A small cable box on a robot's elbow must keep out dust and water jets to IP65, and this is the seal under its lid. The box's rim is flat, 80 × 70 mm outside. Its opening is 69 × 59 mm, with round ends of 29.5 mm radius about centres 5 mm either side of the middle. Four M4 screws stand at ±33 and ±28 mm from the middle. The flat lid is drawn down until 2 mm are left over the rim. Oil mist and weld spatter are about, and the lid comes off now and then for service. 300 a year.

The gap is 2 mm, so I take 2.5 mm sheet, which is squeezed by 20%. That is enough to fill small marks in the rim, and soft enough for four M4 screws. NBR stands the oil in the air.

At 300 a year a cutting die isn't worth its storage, so the piece is cut by laser from sheet.

It follows the rim outside and the opening inside. The narrowest land is 5.5 mm, in the middle of each side. The opening's round ends leave more rubber in the corners, and the 4.5 mm screw holes lie there, with 4.75 mm to the outer edge and nearly 8 mm to the opening. The screws are thus outside the sealed line and need no washers of their own. The corners are rounded by 2 mm.

The model, in build123d:

```python
"""Junction gasket."""

import math
from typing import NamedTuple
from build123d import *

HERE = Location()
ON_FACE = (Align.CENTER, Align.CENTER, Align.MIN)
PITCH = {3: 0.5, 4: 0.7, 5: 0.8, 6: 1, 8: 1.25, 10: 1.5, 12: 1.75, 16: 2}
TAP_DRILL = {3: 2.5, 4: 3.3, 5: 4.2, 6: 5, 8: 6.8, 10: 8.5, 12: 10.2, 16: 14}
CLEARANCE = {3: 3.4, 4: 4.5, 5: 5.5, 6: 6.6, 8: 9, 10: 11, 12: 13.5, 16: 17.5}
COUNTERBORE = {4: 8, 5: 10, 6: 11, 8: 14, 10: 18, 12: 20, 16: 25}
GASKET_FREE, GASKET_T = 2.5, 2  # a flat gasket, squeezed 20%


class Drill(NamedTuple):
    """A hole down the -z of at. kind: plain, flat (a counterbore), ream or tap."""
    at: Location
    d: float
    depth: float
    kind: str = "plain"
    size: float = 0  # of the thread
    length: float = 0  # of the thread or the reamed part
    pitch: float = 0


def tap(at, size, length, through=False, pitch=None):
    core = size - pitch if pitch else TAP_DRILL[size]
    pitch = pitch or PITCH[size]
    length = math.ceil(length + 2 * pitch) if through else length
    return Drill(at, core, math.ceil(length + 2 * pitch), "tap", size, length, pitch)


class Bolts(NamedTuple):
    """A set of cap screws. The places lie on the face where the thread starts, z toward the heads."""
    d: int
    length: int
    grip: float
    places: list

    def tapped(self, frame=HERE, through=0):
        return [tap(frame * p, self.d, through or math.ceil(self.length - self.grip + 1.5 * PITCH[self.d]), bool(through)) for p in self.places]

    def clear(self, frame=HERE, sink=0):
        tops = [frame * p * Pos(0, 0, self.grip + sink) for p in self.places]
        return [Drill(t, CLEARANCE[self.d], self.grip + sink + 0.5) for t in tops] + [Drill(t, COUNTERBORE[self.d], sink, "flat") for t in tops if sink]

    def heads(self, frame):
        return [frame * p * Pos(0, 0, self.grip) for p in self.places]


def spots(frame, *points):
    return [frame * Pos(x, y, 0) for x, y in points]


def up(z):
    return Pos(0, 0, z)


JUNCTION, JUNCTION_WALL, JUNCTION_BORE, JUNCTION_LID_T = (80, 70, 70), 6, 58, 3
JUNCTION_LID_BOLTS = Bolts(4, 12, JUNCTION_LID_T + GASKET_T, spots(up(JUNCTION[2]), *[(x, y) for x in (-33, 33) for y in (-28, 28)]))


def belt_line(rounds, grow=0):
    """A sketch of what a belt encloses round the circles ((x, y), r), listed counter-clockwise."""
    rounds = [(Vector(*c), r + grow) for c, r in rounds]
    ways = [math.atan2((b - a).Y, (b - a).X) - math.acos((r - s) / (b - a).length) for (a, r), (b, s) in zip(rounds, rounds[1:] + rounds[:1])]
    on = lambda k, angle: rounds[k][0] + Vector(math.cos(angle), math.sin(angle)) * rounds[k][1]
    with BuildSketch() as sketch:
        with BuildLine():
            for k, way in enumerate(ways):
                ThreePointArc(on(k, ways[k - 1]), on(k, way - (way - ways[k - 1]) % math.tau / 2), on(k, way))
                Line(on(k, way), on((k + 1) % len(ways), way))
        make_face()
    return sketch.sketch


def oblong(length, width, radius, grow=0):
    with BuildSketch() as sketch:
        RectangleRounded(length + 2 * grow, width + 2 * grow, radius + grow)
    return sketch.sketch


def rod(at, d, z0, z1, mode=Mode.ADD):
    with Locations(at * up(z0)):
        Cylinder(d / 2, z1 - z0, align=ON_FACE, mode=mode)


def slab(at, sketch, z0, z1, mode=Mode.ADD):
    extrude(at * up(z0) * sketch, z1 - z0, dir=at.z_axis.direction, mode=mode)


def cutter(points, at):
    return at * Solid.revolve(Face(Wire.make_polygon([(r, 0, z) for r, z in points])), 360, Axis.Z)


def drill(holes):
    """Drills, counterbores, reams and taps; a drilled hole ends in the drill's point."""
    for kinds in (("flat",), ("plain", "tap", "ream")):
        tools = []
        for h in (h for h in holes if h.kind in kinds):
            mouth = [(h.size / 2, 0), (h.size / 2, -h.length), (h.d / 2, -h.length)] if h.size else [(h.d / 2, 0)]
            tools.append(cutter([(0, 0), *mouth, (h.d / 2, -h.depth), (0, -h.depth - 0.3 * h.d * (h.kind != "flat"))], h.at))
        if tools:
            add(tools, mode=Mode.SUBTRACT)


def cut_for(bolts, frame=HERE):
    return [((frame * p).position.X, (frame * p).position.Y, CLEARANCE[bolts.d]) for p in bolts.places]


JUNCTION_WIDE = JUNCTION_BORE + 1
JUNCTION_ROOM = [Pos(side * (JUNCTION[0] - JUNCTION[1]) / 2, 0, JUNCTION_WALL) for side in (-1, 1)]  # the middles of its round ends


def junction_room():
    return belt_line([(tuple(at.position)[:2], JUNCTION_WIDE / 2) for at in JUNCTION_ROOM])


shape = oblong(*JUNCTION[:2], 2) - junction_room()
thickness = GASKET_FREE
cut = cut_for(JUNCTION_LID_BOLTS)
holes = ()

with BuildPart() as part:
    slab(HERE, shape, 0, thickness)
    for x, y, d in cut:
        rod(Pos(x, y), d, 0, thickness, Mode.SUBTRACT)
    drill(holes)

result = part.part
```
